- Closes the rear of a robot's base and carries its plugs, boards and brake buttons.
- Datum: the base's flat rear face; (y, z) in mm from its middle line and above the feet.
- Base: opening 290 × 116 centred at (0, 100); blind M6 threads at (±158, 35) and (±158, 165); an earth screw at (152.5, 100) that must stay dry.
- Outside: power socket at (72, 76), body 82 × 34, M4 on 103 × 32; M25 sockets at (−26, 76) and (−72, 76); air M16 × 1.5 at (−130, 76); drain M10 × 1 at (−104, 59).
- Six 12 mm buttons at z 144, y 8 to −112, soldered to a board 22 mm inside the outer face; each seals by a shoulder 16 mm across that stands 16 mm off the board.
- That board: holes 160 × 50 round (−52, 132); a second one stands 15 mm further in.
- Battery: two screws 72 apart round (88, 135).
- IP67, hosed from above; 1,000 yearly.

Sockets, boards and seal all want faces at different depths, which suits a casting: A356 in sand, rim down over a core, then milled from two sides. A pattern is cheap at 1,000 a year.

The outer face stands 82 mm behind the base. The two boards take up 40 mm of that, which leaves about 42 mm for plugs and cable bends. The floor is 8 mm thick, enough for the socket threads. The power socket's four M4 holes, though, are drilled 11.4 mm deep. They would break through the bare floor by 3.4 mm, water could creep in along the screws, and the cover would miss IP67. So each hole has a boss behind it on the inside, 12 mm across and 8 mm high, which keeps it blind with 4.6 mm of metal past the drill; a boss of 6 mm would leave 2.6 mm, too thin to trust in a sand casting.

The O-ring groove runs inside the four cover screws but outside the earth screw, so the earth stays dry and the screw holes need no seals. At mid-height the wall steps outward to make room for that screw.

The other bosses inside are milled to the board and battery heights. The buttons pass through plain 12.5 mm holes, so a soldered row of six can enter together. A roof along the top reaches 33 mm past the socket face and sheds water.

CAD program (CadQuery, mm):

```python
"""Base cover. The base's rear face is at x = -283, and the cover stands out from it toward -x."""

import math
import cadquery as cq


def box(u0, u1, v0, v1, r=0):
    return [(u0, v0, r), (u1, v0, r), (u1, v1, r), (u0, v1, r)]


def oblong(w, h, r=0, at=(0, 0)):
    return box(at[0] - w / 2, at[0] + w / 2, at[1] - h / 2, at[1] + h / 2, r)


def corners_of(w, h, at=(0, 0)):
    return [p[:2] for p in oblong(w, h, 0, at)]


STOCK = 3  # on cast faces that are machined
BASE_BACK = -283
RIM = BASE_BACK + STOCK
FLANGE = BASE_BACK - 9
COVER_BACK, COVER_FLOOR, BATTERY_SEAT, BOARD_SEAT = -365, -357, -349, -343
BASE_COVER = [(-146, 27, 6), (146, 27, 6), (146, 48, 6), (166, 48, 6), (166, 152, 6), (146, 152, 6), (146, 183, 3),
              (-146, 183, 3), (-146, 152, 6), (-166, 152, 6), (-166, 48, 6), (-146, 48, 6)]
POWER_SOCKET, ROUND_SOCKETS, BASE_AIR, DRAIN_PORT = (72, 76), [(-26, 76), (-72, 76)], (-130, 76), (-104, 59)
SOCKET_THREAD = 25
BOARD_AT = (-52, 132)
BATTERY_AT = (88, 135)
BUTTON_PITCH = 24
BUTTON_RISE = 12
BUTTON_HOLE = 12.5
BUTTON_SEAT = -359
BUTTON_PAD = (BOARD_AT[0], BOARD_AT[1] + BUTTON_RISE)
BUTTONS = [(BUTTON_PAD[0] + BUTTON_PITCH * (2.5 - k), BUTTON_PAD[1]) for k in range(6)]
BATTERY_SPAN = 72  # bulkhead housing of size 16 B
BOARD_SCREWS = corners_of(160, 50, BOARD_AT)
BATTERY_SCREWS = [(BATTERY_AT[0] + s * BATTERY_SPAN / 2, BATTERY_AT[1]) for s in (1, -1)]
POWER_SCREWS = corners_of(103, 32, POWER_SOCKET)
COVER_LAND = [(148, 27.5, 8), (148, 47.5, 6), (165.5, 47.5, 8), (165.5, 152.5, 8), (149.5, 152.5, 6), (149.5, 176.5, 8)]  # inside the screws, outside the earth screw
COVER_GROOVE = COVER_LAND + [(-y, z, r) for y, z, r in COVER_LAND[::-1]]


def section(x, outline, inset=0):
    """A wire of lines and tangent arcs round the corners (y, z, radius), anticlockwise, set in by inset."""
    normal = cq.Vector(1, 0, 0)
    corners = []
    for before, here, after in zip(outline[-1:] + outline[:-1], outline, outline[1:] + outline[:1]):
        at = cq.Vector(x, here[0], here[1])
        a = (at - cq.Vector(x, before[0], before[1])).normalized()
        b = (cq.Vector(x, after[0], after[1]) - at).normalized()
        side = math.copysign(1, a.cross(b).x)  # hollow corners have a negative radius
        r = side * max(here[2] - side * inset, min(here[2], 2)) if here[2] else 0
        out_a, out_b = a.cross(normal), b.cross(normal)
        centre = at - (out_a + out_b) * ((inset + r) / (1 + a.dot(b)))
        corners.append((r, [centre + n * r for n in (out_a, (out_a + out_b).normalized(), out_b)]))
    edges = []
    for (r, arc), (_, following) in zip(corners, corners[1:] + corners[:1]):
        if r:
            edges.append(cq.Edge.makeThreePointArc(*arc))
        edges.append(cq.Edge.makeLine(arc[2], following[0]))
    return cq.Wire.assembleEdges(edges)


def taper(outline, *levels):
    """A pad with draft and bevels: at each level (height, inset) the outline is set in."""
    return cq.Workplane(obj=cq.Solid.makeLoft([section(x, outline, inset) for x, inset in levels], True))


def boss(d, top):
    """A boss with draft, on the floor of the cover."""
    root = COVER_FLOOR - 1
    foot = d / 2 + (top - root) * 0.08
    return (cq.Workplane("XY").polyline([(root, 0), (root, foot), (top, d / 2), (top, 0)]).close()
            .revolve(360, (0, 0), (1, 0)))


def tapped(d, pitch, top, depth, way):
    """A blind thread and its drill, cut from the side way (1 or -1) of x."""
    core, deep = (d - pitch) / 2, depth + 2 * pitch
    tip = core * math.tan(math.radians(20))
    wall = [(-1, 0), (-1, d / 2), (depth, d / 2), (depth, core), (deep, core), (deep + tip, 0)]
    return (cq.Workplane("XY").polyline([(top - way * h, r) for h, r in wall]).close()
            .revolve(360, (0, 0), (1, 0)))


def holes(points, d, start, end):
    return cq.Workplane("YZ", origin=(start, 0, 0)).pushPoints(points).circle(d / 2).extrude(end - start)


def at_foot(edge):
    """Whether the edge is where the cover's box meets the flange or the underside of the roof."""
    x, y, z = edge.Center().toTuple()
    if abs(x - FLANGE) < 0.01:
        return abs(y) < 168 and 25 < z < 175
    return COVER_BACK < x < FLANGE and abs(y) < 150 and abs(z - (176 + (RIM - x) * 0.02)) < 0.01


# the drip roof's bowed edge
bow = (cq.Workplane("XY", origin=(0, 0, 170))
       .polyline([(RIM, -180), (RIM, 180), (-378, 180), (-405, 0), (-378, -180)]).close().extrude(25)
       .edges("|Z").edges("<X").fillet(600))
roof = cq.Workplane(obj=cq.Solid.makeLoft([
    section(RIM, [(-172, 176, 0), (172, 176, 0), (164, 190, 4), (-164, 190, 4)]),
    section(-405, [(-164, 178.5, 0), (164, 178.5, 0), (158, 186, 4), (-158, 186, 4)])], True)).intersect(bow)

cover = (roof
         .union(taper(box(-171, 171, 22, 180, 6), (RIM, 0), (FLANGE, 0.5)))
         .union(taper(BASE_COVER, (RIM, 0), (COVER_BACK + 4, 2), (COVER_BACK + 1, 4)))
         .edges().filter(at_foot).fillet(2))
for face in (box(-146, 146, 48, 106, 6), oblong(148, 26, 6, BUTTON_PAD)):
    cover = cover.union(taper(face, (COVER_BACK + 3, 0), (COVER_BACK, 0.6)))
cover = cover.cut(taper([(u, min(v, 178), r) for u, v, r in BASE_COVER], (RIM, 6), (COVER_FLOOR, 8.5)))

for y, z in BOARD_SCREWS:
    cover = cover.union(boss(8.32, BOARD_SEAT).translate((0, y, z)))
for y, z in BATTERY_SCREWS:
    cover = cover.union(boss(8.32, BATTERY_SEAT).translate((0, y, z)))
for y, z in POWER_SCREWS:  # these keep the power socket's threads blind
    cover = cover.union(boss(12, COVER_FLOOR + 8).faces(">X").edges().fillet(1.5).translate((0, y, z)))

# rear face, and the groove for an O-ring of 2.4 mm cord: squeezed by 23%, it fills 81%
cover = cover.cut(cq.Workplane("YZ", origin=(BASE_BACK, 0, 105.5)).rect(350, 175).extrude(STOCK + 1))
groove_floor = BASE_BACK - 1.85
cover = cover.cut(cq.Workplane(obj=cq.Solid.extrudeLinear(
    section(groove_floor, COVER_GROOVE, -1.5), [section(groove_floor, COVER_GROOVE, 1.5)], cq.Vector(2.35, 0, 0))))

# buttons, sockets and ports
cover = (cover
         .cut(holes(BUTTONS, 18, BUTTON_SEAT, COVER_FLOOR + 1))
         .cut(holes(BUTTONS, BUTTON_HOLE, COVER_BACK - 1, COVER_FLOOR + 1))
         .cut(holes([DRAIN_PORT], 10, COVER_BACK - 1, COVER_FLOOR + 1))
         .cut(holes(ROUND_SOCKETS, SOCKET_THREAD, COVER_BACK - 1, COVER_FLOOR + 1))
         .cut(holes([BASE_AIR], 16, COVER_BACK - 1, COVER_FLOOR + 1))
         .cut(cq.Workplane("YZ", origin=(COVER_BACK - 1, *POWER_SOCKET)).rect(86, 36).extrude(10)
              .edges("|X").fillet(7)))

# screws
for points, thread in ((BOARD_SCREWS, tapped(3, 0.5, BOARD_SEAT, 7.8, 1)),
                       (BATTERY_SCREWS, tapped(4, 0.7, BATTERY_SEAT, 8.4, 1)),
                       (POWER_SCREWS, tapped(4, 0.7, COVER_BACK, 9.4, -1))):
    for y, z in points:
        cover = cover.cut(thread.translate((0, y, z)))
BASE_COVER_SCREWS = corners_of(316, 130, (0, 100))
cover = (cover
         .cut(holes(BASE_COVER_SCREWS, 12, BASE_BACK - 12, BASE_BACK - 8))
         .cut(holes(BASE_COVER_SCREWS, 6.6, BASE_BACK - 9, BASE_BACK + 1)))

result = cover
```
